This part closes the top of a vacuum ion source and is the magnetic pole around its beam. Depths are from its top, radii from the beam axis.

- Lead 0.17 mWb from the beam opening to a magnetic steel shell, 94 mm outside, 88 mm inside, rim 1.5 mm down.
- Centre and close a tube, 60 mm outside, 58 mm inside, that ends 4 mm down. Two M4 screws pull it up, at radius 32.5 mm, 0 and 180°.
- Pass the beam: 40 mm wide, with a 40° half-angle from the axis 11.5 mm down.
- Stay 0.9 mm from a 300 V face 6 mm down.
- At radius 37.5 mm, pass 6 mm handle sleeves at 22.5 and 202.5°, an M5 stud at -38°, and live posts with 6.35 mm corners at -22.5 and 157.5°.
- About 430 °C, near oxygen plasma, cooled by radiation only.
- Make 150 a year.

One plate has to be lid, magnetic pole and centring piece. 430 stainless is magnetic and withstands hot oxygen bare. Tumbling in alumina grit leaves it matt, so it radiates better than bright metal.

The flux's thinnest path, the 1.5 mm rim, has 2π x 44 x 1.5 = 415 mm², so 0.17 mWb gives only 0.4 T.

Steps and bore are turned in one chucking, which centres the pole on shell and tube. An 87.9 mm spigot enters the shell and a 57.9 mm step enters the tube, each with 0.1 mm play. That step ends 4.7 mm down, 1.3 mm from the live face.

The 42 mm bore clears the 40 mm beam. Over the top 2 mm it flares to 46.5 mm, about 48° from the axis, so ions leaving at 40° past the bore's edge clear the metal.

The 9 mm post holes leave 1.3 mm around the posts' corners.

The model, in OpenSCAD:

```openscad
// Front plate.

$fn = 96;

clear_5 = 5.5;
edge = 0.3;
play = 0.1;
body_d = 94;
shell_t = 3;
rim_t = 1.5;
shell_bore = body_d - 2 * shell_t;
spigot_d = shell_bore - play;
front_t = 4;
pole_t = 4.7;
mouth_d = 42;
flare_d = 46.5;
flare_depth = 2;
rod_r = 37.5;
knob_angles = [22.5, 202.5];
post_angles = [-22.5, 157.5];
post_hole = 9;
post_sink = 10;
knob_hole = 6.5;
ear_hole = 4;
ear_sink = 4.6;
dome_r = 37.5;
dome_angle = -38;
wall_bore = 58;
ear_r = 32.5;
ear_angles = [0, 180];
eps = 0.01;

module around(r, angles) {
    for (angle = angles)
        rotate(angle) translate([r, 0, 0]) children();
}

// Through hole along z
module pierce(d) {
    translate([0, 0, -pole_t - eps])
        cylinder(d = d, h = pole_t + 2 * eps);
}

// Through hole with a 90 degree countersink at z = 0
module countersunk(d, sink) {
    depth = (sink - d) / 2;
    pierce(d);
    translate([0, 0, -depth])
        cylinder(d1 = d, d2 = sink + 2 * eps, h = depth + eps);
}

// Rim, spigot and pole step, with the flared mouth
module body() {
    rotate_extrude($fn = 360)
        polygon([
            [mouth_d / 2, -pole_t],
            [(wall_bore - play) / 2, -pole_t],
            [(wall_bore - play) / 2, -front_t],
            [spigot_d / 2 - edge, -front_t],
            [spigot_d / 2, -front_t + edge],
            [spigot_d / 2, -rim_t],
            [body_d / 2, -rim_t],
            [body_d / 2, -edge],
            [body_d / 2 - edge, 0],
            [flare_d / 2, 0],
            [mouth_d / 2, -flare_depth]
        ]);
}

difference() {
    body();
    around(rod_r, knob_angles) pierce(knob_hole);
    around(dome_r, [dome_angle]) pierce(clear_5);
    around(rod_r, post_angles) countersunk(post_hole, post_sink);
    around(ear_r, ear_angles) countersunk(ear_hole, ear_sink);
}
```
